In a robot's battery dock, two metal contacts must stand ready to enter a slide-on 18 V tool battery. This part holds them apart and in line. Datum: the front face of the battery's rail when home (y = 0, rearward positive) and the rail's underside (z = 0); x = 0 on the centreline.

- Contacts: 0.76 mm strip, mid-planes at x ±13.3. Each is a C open to the rear: root y −10 to −5, upper arm z 2 to 8, lower arm z −7 to −3. Both arms run on past y = 0.
- The dock closes round this part from left and right. Room: 36 wide, y −16 to −0.3, z −10 to 10.
- It must not shift when the battery slides on or off; allow 20 N a contact, either way.
- 18 V between contacts, 12 A at most.
- 120 a year, in a shop without moulds.

The part is a small insulator with two shaped pockets, so at this volume I print it in PETG.

The body is 27.6 mm wide, 13.4 mm long and 18 mm high, and stops 0.6 mm short of the battery's rail. Each side has a C-shaped pocket 0.88 mm deep, with 0.1 mm of play round the contact's outline. The contact is laid in from the side and bonded.

The bond does not carry the pull alone. The contact hooks round a land 4.8 mm high between its two arms. At 20 N the land sees 20 / (4.8 × 0.76) = 5.5 MPa, which is low for PETG. A push goes into the 4 mm of plastic behind the root.

A tenon 10 mm high and 3 mm long stands out 3.2 mm on each side, and the closing dock traps it. The tenons lie at the front face, which is the face on the print bed, so they need no supports.

The part in OpenSCAD (millimetres):

```openscad
// Contact block. In the slide's frame, whose origin lies 8 rearward of the rail's front face and 10.5 above the rail's underside: add 8 to y and 10.5 to z for the brief's figures. A contact is bonded into each side, hooked round the land between blade and tail.

$fn = 96;

BLADE_T = 0.76;
BLADE_X = 13.3;
BLADE_Z = [-8.5, -2.5];
BLADE_TIP = 6;
TAIL_Z_SPAN = [-17.5, -13.5];
TAIL_TIP = -3;
ROOT_Y = [-18, -13];
BLOCK_W = 27.6;
BLOCK_Y = [-22, -8.6];
BLOCK_Z = [-19, -1];
TENON_W = 34;
TENON_L = 3;
TENON_Z = [-16, -6];

// A box of that width about x, from y[0] to y[1] and from z[0] to z[1].
module block(width, y, z, x = 0) {
    translate([x - width / 2, y[0], z[0]])
        cube([width, y[1] - y[0], z[1] - z[0]]);
}

// A U in the slide's y and z: blade above, with a lead-in at its tip, solder tail below.
module contact_outline() {
    low = BLADE_Z[0];
    high = BLADE_Z[1];
    tail_low = TAIL_Z_SPAN[0];
    tail_high = TAIL_Z_SPAN[1];
    polygon([
        [ROOT_Y[0], tail_low], [TAIL_TIP, tail_low],
        [TAIL_TIP, tail_high], [ROOT_Y[1], tail_high],
        [ROOT_Y[1], low], [BLADE_TIP - 2, low],
        [BLADE_TIP, low + 1.5], [BLADE_TIP, high - 1.5],
        [BLADE_TIP - 2, high], [ROOT_Y[0], high]
    ]);
}

difference() {
    union() {
        block(BLOCK_W, BLOCK_Y, BLOCK_Z);
        block(TENON_W, [BLOCK_Y[0], BLOCK_Y[0] + TENON_L], TENON_Z);
    }
    for (side = [0, 1])
        mirror([side, 0, 0])
            translate([BLADE_X - BLADE_T / 2, 0, 0])
                rotate([90, 0, 90])
                    linear_extrude(height = 2)
                        offset(delta = 0.1)
                            contact_outline();
}
```
